Fitters who connect our boring head must be able to read its ratings, such as 4,000 rpm and 7 bar of air, on the head itself. This part carries that text on top of the housing.

- It lies on a flat machined pad, 62 mm along the spindle and 96 mm across, with corners rounded to 2.5 mm.
- The pad has one M8 thread. From the pad's centre it lies 9 mm toward the nose and 4 mm to the right, seen from the rear. The screw comes with a washer 12.7 mm across.
- Hands and cleaning rags pass over it, so no edge may overhang.
- Coolant mist settles on it. It bears no load.
- 40 a year are needed.

The text needs a flat face that doesn't rust under coolant mist. I use 1 mm sheet of aluminium 5052-H32, which lies on the pad over its whole area and so needs no stiffness of its own.

The outline is 58 x 92 mm with 2.5 mm corners, which leaves 2 mm of pad all round. A plate as large as the pad would give more room for text, but it would leave nothing to spare: the plate can shift 0.5 mm on its screw, and the pad's sides are as cast, so an edge could overhang and catch a rag. After that shift, 1.5 mm remain for the cast sides and a slight turn, so the fitter holds the plate square while tightening the screw. A single 9 mm hole clears the M8 screw, and the 12.7 mm washer covers it with nearly 2 mm to spare all round. Laser cutting makes outline and hole in one run, without a die.

A blank plate would tell the fitter nothing. The same laser therefore engraves "MAX 4000 RPM" and "AIR MAX 7 BAR" in the bare sheet, in letters 5 mm high and 0.1 mm deep. The longer line takes 70 of the 92 mm. Both lines read from the rear, where belts and hoses are connected, and stay 8 mm clear of the washer.

CAD program (FreeCAD, mm):

```python
"""Data plate."""

import FreeCAD as App
import Part
from FreeCAD import Vector

CLEAR = {4: 4.5, 5: 5.5, 6: 6.6, 8: 9, 10: 11, 12: 13.5}
DATA_SCREW = (8, 16)
DATA_X = -79
DATA_L = 58  # 2 mm of the pad stay free all round
DATA_W = 92
DATA_T = 1
DATA_R = 2.5
DATA_SCREW_X, DATA_SCREW_Y = -70, -4
TEXT = ((-11, "MAX 4000 RPM"), (-20, "AIR MAX 7 BAR"))  # x of each line's foot
TEXT_DEEP = 0.1
LETTER_W, LETTER_PITCH = 4, 5.5

# Letters 5 mm high, as points (right, up): the outline, then the islands in it
UPPER_EYE = ((1, 3), (3, 3), (3, 4), (1, 4))
LOWER_EYE = ((1, 1), (3, 1), (3, 2), (1, 2))
LETTERS = {
    "0": (((1, 0), (3, 0), (4, 1), (4, 4), (3, 5), (1, 5), (0, 4), (0, 1)), ((1, 1), (3, 1), (3, 4), (1, 4))),
    "4": (((3, 0), (4, 0), (4, 5), (3, 5), (3, 3), (1, 3), (1, 5), (0, 5), (0, 2), (3, 2)),),
    "7": (((1, 0), (2, 0), (4, 4), (4, 5), (0, 5), (0, 4), (3, 4)),),
    "A": (((0, 0), (1, 0), (1, 2), (3, 2), (3, 0), (4, 0), (4, 4), (3, 5), (1, 5), (0, 4)), UPPER_EYE),
    "B": (((0, 0), (3, 0), (4, 1), (4, 2), (3.5, 2.5), (4, 3), (4, 4), (3, 5), (0, 5)), LOWER_EYE, UPPER_EYE),
    "I": (((1.5, 0), (2.5, 0), (2.5, 5), (1.5, 5)),),
    "M": (((0, 0), (1, 0), (1, 3.5), (2, 2.5), (3, 3.5), (3, 0), (4, 0), (4, 5), (3, 5), (2, 4), (1, 5), (0, 5)),),
    "P": (((0, 0), (1, 0), (1, 2), (3, 2), (4, 3), (4, 4), (3, 5), (0, 5)), UPPER_EYE),
    "R": (((0, 0), (1, 0), (1, 2), (2, 2), (3, 0), (4, 0), (3, 2), (4, 3), (4, 4), (3, 5), (0, 5)), UPPER_EYE),
    "X": (((0, 0), (1, 0), (2, 1.7), (3, 0), (4, 0), (2.5, 2.5), (4, 5), (3, 5), (2, 3.3), (1, 5), (0, 5), (1.5, 2.5)),),
}


def engraving(letter, x, y):
    """What the laser takes out for a letter that reads from the rear; x, y is its lower left corner."""
    solids = []
    for loop in LETTERS[letter]:
        points = [Vector(x + up, y - right, DATA_T - TEXT_DEEP) for right, up in loop + loop[:1]]
        solids.append(Part.Face(Part.makePolygon(points)).extrude(Vector(0, 0, 2 * TEXT_DEEP)))
    cut = solids[0]
    for island in solids[1:]:
        cut = cut.cut(island)
    return cut

plate = Part.makeBox(DATA_L, DATA_W, DATA_T, Vector(-DATA_L / 2, -DATA_W / 2, 0))
corners = [e for e in plate.Edges if abs(e.CenterOfMass.z - DATA_T / 2) < 1e-6]
plate = plate.makeFillet(DATA_R, corners)

hole = Part.makeCylinder(
    CLEAR[DATA_SCREW[0]] / 2,
    DATA_T + 2,
    Vector(DATA_SCREW_X - DATA_X, DATA_SCREW_Y, -1),
)
plate = plate.cut(hole)

for x, line in TEXT:
    left = ((len(line) - 1) * LETTER_PITCH + LETTER_W) / 2
    for k, letter in enumerate(line):
        if letter != " ":
            plate = plate.cut(engraving(letter, x, left - k * LETTER_PITCH))

result = plate
Part.show(result)
```
